Each load wheel of a driverless reach truck turns on two sealed ball bearings, 40 × 90 × 23 mm, pressed against shoulders 54 mm apart in a hub whose bore between them is 78 mm. This part sits on the fixed 39.97 mm axle between the two inner rings and stops them from being pushed towards each other. The inner rings have a flat side face out to more than 55 mm diameter, and the seals begin beyond that. On a cross slope one wheel may take 2 kN of side thrust. The wheel runs indoors close to the floor, and its bearings are changed in the customer's own workshop. We need 400 a year.

The length is settled: 54 mm, the same as the distance between the shoulders. If it were shorter, side thrust could push the inner rings together and load the balls sideways.

The outside diameter is my choice. At 50 mm the end face lies fully on the inner ring and stays off the seal, with 14 mm of air to the hub's bore. The bore is 40.2 mm, so the spacer slides over the axle by hand.

That leaves a wall of 4.9 mm and an area of 694 mm². At 2 kN the stress is 3 MPa, so mild steel is ample. It is turned from tube, which leaves little to cut away and gives two square ends in one clamping. All edges have 0.5 mm chamfers, and zinc plating protects it from floor damp.

The part in FreeCAD (millimetres):

```python
"""Mid spacer."""

import FreeCAD as App
import Part
from FreeCAD import Vector


def sleeve(outer, inner, length, chamfer=0.5):
    """A tube from its diameters, with lead-in chamfers outside and in the bore."""
    tube = Part.makeCylinder(outer / 2, length).cut(Part.makeCylinder(inner / 2, length))
    rims = [e for e in tube.Edges if isinstance(e.Curve, Part.Circle)]
    return tube.makeChamfer(chamfer, rims)


LOAD_W = 100
AXLE_D = 40
WHEEL_BEARING = (40, 90, 23)

result = sleeve(50, AXLE_D + 0.2, LOAD_W - 2 * WHEEL_BEARING[2])
Part.show(result)
```
